Under the front of a household cleaning robot, a small roller runs in a swivelling fork. It must roll quietly on tile and wood and turn on the spot without scrubbing.

Measured from the roller's centre:

- Axle: a fixed steel pin of 2 mm diameter.
- Ground: 8.5 mm below the axis.
- The fork's pocket: 15.8 mm wide along the axis, with its roof 9.3 mm above the axis and its end walls 9.1 mm away.
- Load: 3.4 N when driving, 16 N when the robot is put down on its front.
- Speed: 0.3 m/s over the floor.
- No lubricant, since dust would stick to it.

100,000 are needed each year.

The roller turns at 0.3 / (π x 0.017) = 5.6 turns a second, dry, on steel. PA6 stands this and wears slowly on grit, so the roller needs no bush and is moulded in one piece.

Ground height fixes the diameter at 17 mm. The tread is a barrel that falls to 13.5 mm at the ends. It touches the floor near its middle, so it pivots easily when the fork swings round, and no edge marks the floor.

The hub is 15 mm long, which leaves 0.8 mm of side play in the pocket and keeps the roller from tilting. Its bore is 2.2 mm. At 16 N the pressure is 16 / (2 x 15) = 0.5 MPa. The rim's ends stand 0.3 mm back, so only the small hub rubs on the fork.

A solid barrel would sink as it cools, so both ends are cored out to a 2 mm web. The mould parts at the crown, the widest place, and needs no slides. Its seam runs round the line that touches the floor, where flash would be a sharp edge, so the rollers are tumbled until none can be felt.

The model, in CadQuery:

```python
"""Caster roller about its centre, stood on end: the axle lies along z."""

import cadquery as cq

PIN_BORE = 2.2
ROLLER_D = 17
ROLLER_END_D = 13.5
ROLLER_L = 15

half, r = ROLLER_L / 2, ROLLER_END_D / 2
roller = (
    cq.Workplane("XZ")
    .moveTo(r, 0.3 - half)
    .threePointArc((ROLLER_D / 2, 0), (r, half - 0.3))
    .lineTo(r - 1.5, half - 0.3)
    .lineTo(r - 1.7, 1)
    .lineTo(2.7, 1)
    .lineTo(2.5, half)
    .lineTo(PIN_BORE / 2, half)
    .lineTo(PIN_BORE / 2, -half)
    .lineTo(2.5, -half)
    .lineTo(2.7, -1)
    .lineTo(r - 1.7, -1)
    .lineTo(r - 1.5, 0.3 - half)
    .close()
    .revolve(360, (0, 0, 0), (0, 1, 0))
)

result = roller
```
